The release valve of a hydraulic hand press opens by unscrewing a stem with 1.5 mm pitch, and a stop is needed, 300 a year, so that nobody can unscrew it completely while there is pressure behind it. Taking the valve body's flat front as zero, the body has an M14 x 1 thread, 7 mm deep; the stem, 7.95 mm across, comes out through its middle, and a 12 mm collar on it has its outer face 6.25 mm deep when shut and must be stopped after half a turn. A knob begins 4.5 mm in front of the body, and the oil pushes on the stem's ball with at most 393 N.

Half a turn at 1.5 mm pitch moves the collar out by 0.75 mm, from 6.25 to 5.5 mm depth. The gland's shank is therefore 5.5 mm long, and its end face is the stop. A head bearing on the valve body's front fixes that depth, so nothing has to be adjusted.

The bore is 8.1 mm: the stem turns freely, while the collar overlaps the end face between 8.6 and 12 mm. That is 55 mm². The stem's own thread normally holds the oil's push, but even if all 393 N came on the gland, it would be only 7 MPa. Brass carries that easily and doesn't seize on a steel stem, and it turns quickly.

The head is a 17 mm hexagon, 3.5 mm high, which leaves 1 mm to the knob with the valve shut. A groove under the head lets the thread run out, so the head seats flat.

CAD program (CadQuery, mm):

```python
"""Release gland. Stops the stem's collar after half a turn, so that the stem cannot be screwed out under pressure."""

from math import cos, radians, tan
import cadquery as cq

LOOSE = 0.1
EDGE = 0.5  # chamfer
FINE_EDGE = 0.3
MOUTH = 2 * FINE_EDGE  # the bore's inner end is countersunk this much over the stem's nominal size
PORT_PITCH = 1
RUN_OUT = {0.75: 1, 1: 1.5, 1.5: 2.5, 2: 4}  # by pitch: length of the groove in which a thread ends
UNDER_ROOT = {0.75: 0.6, 1: 0.8, 1.5: 1.15, 2: 1.5}  # by pitch: depth of that groove, and the chamfer at the tip
GLAND_M = 14
GLAND_SHANK = 5.5
GLAND_HEX = 17
GLAND_HEAD_H = 3.5
STEM_D = 8


def hexagon_head(across_flats, start, end):
    """A hexagon with its corners chamfered at 30 degrees."""
    corners = across_flats / cos(radians(30)) + EDGE
    face_d = across_flats - EDGE
    drop = (corners - face_d) / 2 * tan(radians(30))
    crown = (
        cq.Workplane("XZ")
        .polyline([
            (0, start),
            (face_d / 2, start),
            (corners / 2, start + drop),
            (corners / 2, end - drop),
            (face_d / 2, end),
            (0, end),
        ])
        .close()
        .revolve(360, (0, 0, 0), (0, 1, 0))
    )
    return (
        cq.Workplane("XY", origin=(0, 0, start))
        .polygon(6, across_flats / cos(radians(30)))
        .extrude(end - start)
        .intersect(crown)
    )


result = (
    cq.Workplane("XY", origin=(0, 0, -GLAND_SHANK))
    .circle(GLAND_M / 2)
    .extrude(GLAND_SHANK - RUN_OUT[PORT_PITCH])
    .faces("<Z")
    .chamfer(UNDER_ROOT[PORT_PITCH])
    .faces(">Z")
    .workplane()
    .circle(GLAND_M / 2 - UNDER_ROOT[PORT_PITCH])
    .extrude(RUN_OUT[PORT_PITCH])
    .union(hexagon_head(GLAND_HEX, 0, GLAND_HEAD_H))
    .faces("<Z")
    .workplane()
    .cskHole(STEM_D + LOOSE, STEM_D + MOUTH, 90)
)
```
